On top of a toy robot's head sits a small dome that should look like dark glass; it holds nothing, but it is the first thing a hand presses. The two halves of the head close round it, leaving a 34.3 mm round opening with a pocket on the left and right, open below, that reaches 19.6 mm from the centre, 8.2 mm wide and 3 mm high from the seat level, and four ribs of the head, each 1.5 mm thick there, stand 0.05 mm below that level under its edge. It must bear a push of 110 N and a pull of 90 N for ten seconds each, may rise 13 mm at most above its seat, and is needed 100,000 times a year.

A see-through part that gets pushed and dropped calls for polycarbonate, tinted smoky and injection moulded in a polished tool. Acrylic would be as clear but more brittle.

The head closes round the cap, so it needs no screw or glue. Two lugs, 8 mm wide, 2.9 mm thick and 2.5 mm long, lie in the pockets. A 90 N pull puts 45 N on each, or 45 / (8 x 2.9) = 1.9 MPa in shear.

The cap is 34 mm across. Its side rises 5 mm and then a shallow dome climbs to 10.8 mm. The wall is 1.5 mm throughout, with 0.8 mm of radius inside where dome and side meet. A push runs down the side as plain compression, 110 N over about 150 mm² or 0.7 MPa, and from its edge into the four ribs, since nothing lies under the lugs. Each rib meets the edge over about 1.5 x 1.8 mm, so the pressure there is 110 / (4 x 1.5 x 1.8) = 10 MPa, far below the 60 MPa or so at which polycarbonate yields. The hollow is open below, so the mould needs no slide.

The part in CadQuery (millimetres):

```python
"""Top cap."""

import math
import cadquery as cq

CORNER_R = 0.8
CAP_D = 34
CAP_RIM = 5
CAP_H = 10.8
CAP_LUG = (2.5, 8, 2.9)


def dome(radius, rim, top):
    """For a section: the part of a sphere from its rim up to the axis."""
    ball = (radius ** 2 + (top - rim) ** 2) / (2 * (top - rim))
    return (radius / 2, top - ball + math.sqrt(ball ** 2 - radius ** 2 / 4)), (0, top)


r, (reach, wide, thick) = CAP_D / 2, CAP_LUG

lugs = cq.Workplane("XY").rect(CAP_D + 2 * reach, wide).extrude(thick, taper=1)
outside = (
    cq.Workplane("YZ")
    .lineTo(r, 0)
    .lineTo(r - 0.1, CAP_RIM)
    .threePointArc(*dome(r - 0.1, CAP_RIM, CAP_H))
    .close()
    .revolve(360, (0, 0), (0, 1))
)
hollow = (
    cq.Workplane("YZ")
    .lineTo(r - 1.5, 0)
    .lineTo(r - 1.6, CAP_RIM - 0.7)
    .threePointArc(*dome(r - 1.6, CAP_RIM - 0.7, CAP_H - 1.5))
    .close()
    .revolve(360, (0, 0), (0, 1))
)

# the inner rim, where the wall meets the dome
cap = (
    lugs.union(outside)
    .cut(hollow)
    .edges(cq.selectors.NearestToPointSelector((0, 0, CAP_RIM - 0.7)))
    .fillet(CORNER_R)
)

result = cap
```
